Job: turn a drive wheel's steering gear from the gearbox above it. All heights are measured down from the shoulder of the gearbox shaft.

- Shaft: 14 mm in diameter, 30 mm long, 5 mm key from 3 to 28 mm, M5 thread in the end, shoulder 17 mm across.
- Steering gear: module 2, 100 teeth, 20°, axis 120 mm away, teeth from 17.9 to 37.9 mm.
- Above the teeth: a plate whose underside is at 10.9 mm, with a 50 mm bore round the shaft.
- Below: a lid that turns with the wheel passes at 38.8 mm.

The gear needs 200 N m, 400 N m at peak, in both directions and with frequent reversals. The mesh is greased. The pinion must not work loose along the shaft. 400 pieces a year.

With 120 mm between axes, module 2 leaves 20 teeth for the pinion. They are 22 mm wide against the gear's 20, so the full width stays in mesh.

Peak tooth force is 400 / 0.1 = 4 kN. Bending is about 2.8 × 4,000 / (20 × 2) = 280 MPa, so I take C45 with induction-hardened teeth. The blank is turned, hobbed and broached, and the bore is ground.

Above the teeth a 30 mm hub rises through the plate's bore to the shoulder. The lid leaves less than 1 mm below the pinion, so the end screw cannot stand proud. It sits in a well 22 mm wide and 7.4 mm deep. The bore above it is 30.5 mm long, 0.5 mm more than the shaft, so the washer draws the pinion hard against the shoulder.

The part in CadQuery (millimetres):

```python
"""Steering pinion. z runs up from its toothed lower end; the gearbox shaft's shoulder is at the top, z = 37.88."""

import math
import cadquery as cq

T16 = 15.88
SIDES = (-1, 1)
STEER_M = 2
STEER_PINION = 20
BACKLASH = 0.08
CASE_Z = 156
CASE_H = 40
GEAR_Z = CASE_Z + CASE_H
SLEW_Z = GEAR_Z + 7
SLEW_H = 22
SLEW_STEP = 2
AXLE_Z = SLEW_Z + SLEW_H + SLEW_STEP
AXLE_TOP = AXLE_Z + T16


def polar(r, degrees, cx=0, cy=0):
    return (cx + r * math.cos(math.radians(degrees)), cy + r * math.sin(math.radians(degrees)))


def tooth_gaps(module, teeth, height):
    """All that lies outside an involute gear of 20 degrees, which has a tooth on +x."""
    pitch = module * teeth / 2
    base, root, past = pitch * math.cos(math.radians(20)), pitch - 1.25 * module, pitch + 1.1 * module

    def involute(r):
        a = math.acos(min(base / r, 1))
        return math.tan(a) - a

    def half(r):
        return math.degrees(math.pi / (2 * teeth) - BACKLASH / (2 * pitch) + involute(pitch) - involute(r))

    foot = max(base, root)
    radii = [foot, foot + 0.35 * (past - foot), past]
    gaps = cq.Workplane("XY").circle(past + 2).moveTo(*polar(root, -half(root)))
    for k in range(teeth):
        mid = 360 * k / teeth
        rising, falling = ([polar(r, mid + side * half(r)) for r in radii] for side in SIDES)
        if foot > root:
            gaps = gaps.lineTo(*rising[0])
        gaps = (
            gaps.threePointArc(rising[1], rising[2])
            .lineTo(*falling[2])
            .threePointArc(falling[1], falling[0])
        )
        if foot > root:
            gaps = gaps.lineTo(*polar(root, mid + half(root)))
        gaps = gaps.threePointArc(polar(root, mid + 180 / teeth), polar(root, mid + 360 / teeth - half(root)))
    return gaps.close().extrude(height)


KEYS = {14: (5, 9.3), 16: (5, 10.3), 19: (6, 12.3), 25: (8, 15.8)}  # DIN 6885: shaft, key width, and the keyway's floor from the axis


def tip_d(module, teeth):
    return module * (teeth + 2)


STEER_FACE = (4, 24)
PINION_BORE, PINION_HUB = 14, 30
CARRIER_END, CARRIER_SHOULDER = -35, -5  # from the gearbox's flange
STEER_PINION_FACE, STEER_PINION_H = 22, AXLE_TOP + CARRIER_SHOULDER - GEAR_Z - STEER_FACE[0]
STEER_PINION_WELL = (22, STEER_PINION_H + CARRIER_END - CARRIER_SHOULDER - 0.5)  # for the screw and washer that draw it against the shaft's shoulder
CHAMFER = 0.5

tip_r = tip_d(STEER_M, STEER_PINION) / 2
hub_r, bore_r, well_r = PINION_HUB / 2, PINION_BORE / 2, STEER_PINION_WELL[0] / 2

# (radius, z) round the turned blank
STEER_PINION_BLANK = [
    (well_r, CHAMFER),
    (well_r + CHAMFER, 0),
    (tip_r - CHAMFER, 0),
    (tip_r, CHAMFER),
    (tip_r, STEER_PINION_FACE - CHAMFER),
    (tip_r - CHAMFER, STEER_PINION_FACE),
    (hub_r, STEER_PINION_FACE),
    (hub_r, STEER_PINION_H - CHAMFER),
    (hub_r - CHAMFER, STEER_PINION_H),
    (bore_r + CHAMFER, STEER_PINION_H),
    (bore_r, STEER_PINION_H - CHAMFER),
    (bore_r, STEER_PINION_WELL[1]),
    (well_r, STEER_PINION_WELL[1]),
]

key_width, key_floor = KEYS[PINION_BORE]
keyway = cq.Workplane("XY").box(key_floor, key_width, STEER_PINION_H, centered=(False, True, False))

result = (
    cq.Workplane("XZ")
    .polyline(STEER_PINION_BLANK)
    .close()
    .revolve(360, (0, 0), (0, 1))
    .cut(tooth_gaps(STEER_M, STEER_PINION, STEER_PINION_FACE))
    .cut(keyway)
)
```
